This collar couples a free-running chain sprocket to a 20 mm axle with a 6 mm key, 32 mm long with round ends, and slides back to let the cart be pushed. With the collar's front face as datum in the driving position, the sprocket's near face lies 7 mm ahead; it is 6.35 mm thick and has six 8.5 mm holes on a 52 mm circle. A fork with tines 37 mm apart reaches in from 31 to 36 mm behind the datum and draws the collar back about 9 mm, against a spring of 32 mm outside diameter that presses on its rear end, 42 mm behind the datum, with 33 to 43 N. The peak torque is 50 N m, and 300 are needed a year.

Three dogs share 50 N m at a radius of 26 mm, about 640 N each. I make them hardened 8 mm dowel pins, pressed into reamed holes, so the collar itself needs no hardening. Pins standing 12 mm proud enter the sprocket by 5 mm, and a 9 mm pull clears them by 4 mm.

The collar is turned from C45. Its front flange is 72 mm across and 12 mm thick, which gives the pins a long grip and 6 mm of metal outside them. Behind it a 36 mm hub passes between the tines, and a 56 mm rim, 5 mm thick, gives them something to pull on and the spring a seat. The broached keyway runs right through; the key's flank sees about 77 MPa on 26 mm of length. Zinc plating keeps rust off.

The model, in FreeCAD:

```python
"""Dog collar. Its spring holds the dogs in; the fork draws them by the rim."""

import math
import FreeCAD as App
import Part
from FreeCAD import Vector

KEY = {4: (4, 2.5, 1.8), 6: (6, 3.5, 2.8), 8: (7, 4, 3.3)}  # DIN 6885 by width: height, depth in the shaft, depth in the hub
AXLE_D = 20
DOG_CIRCLE = 52
DOG_PIN = 8
DOG_D = 72
DOG_HUB = 36
DOG_L = 42
DOG_RIM = (56, 5)


def polar(centre, diameter, angles):
    return [(centre[0] + diameter / 2 * math.cos(math.radians(a)), centre[1] + diameter / 2 * math.sin(math.radians(a))) for a in angles]


def stepped(start, outside, inside=(), edge=0.5):
    """Half the section of a turned piece, as (radius, z). Each step is (diameter, the z at which it ends); both ends are chamfered."""
    def side(steps, way):
        points = [p for (d, z), (_, before) in zip(steps, [(0, start), *steps]) for p in ((d / 2, before), (d / 2, z))]
        (r0, z0), (r1, z1) = points[0], points[-1]
        first = [(r0 - way * edge, z0), (r0, z0 + edge)] if r0 and edge else [(r0, z0)]
        last = [(r1, z1 - edge), (r1 - way * edge, z1)] if r1 and edge else [(r1, z1)]
        return first + points[1:-1] + last
    return side(outside, 1) + side(inside or [(0, outside[-1][1])], -1)[::-1]


def half(section):
    points = [Vector(r, 0, z) for r, z in section]
    return Part.Face(Part.makePolygon(points + points[:1]))


def hub_bore(d, width, length):
    """A bore with its keyway toward +x."""
    top = d / 2 + KEY[width][2]
    bore = Part.makeCylinder(d / 2, 2 * length, Vector(0, 0, -length))
    keyway = Part.makeBox(top, width, 2 * length, Vector(0, -width / 2, -length))
    return bore.fuse(keyway).removeSplitter()


DOG_SECTION, DOG_HOLES = stepped(-DOG_L, [(DOG_RIM[0], DOG_RIM[1] - DOG_L), (DOG_HUB, -12), (DOG_D, 0)], [(AXLE_D + 0.03, 0)]), polar((0, 0), DOG_CIRCLE, (60, 180, 300))

collar = half(DOG_SECTION).revolve(Vector(0, 0, 0), Vector(0, 0, 1), 360)
collar = collar.cut(hub_bore(AXLE_D, 6, DOG_L))
for x, y in DOG_HOLES:
    collar = collar.cut(Part.makeCylinder(DOG_PIN / 2, 24, Vector(x, y, -12)))

result = collar.removeSplitter()
Part.show(result)
```
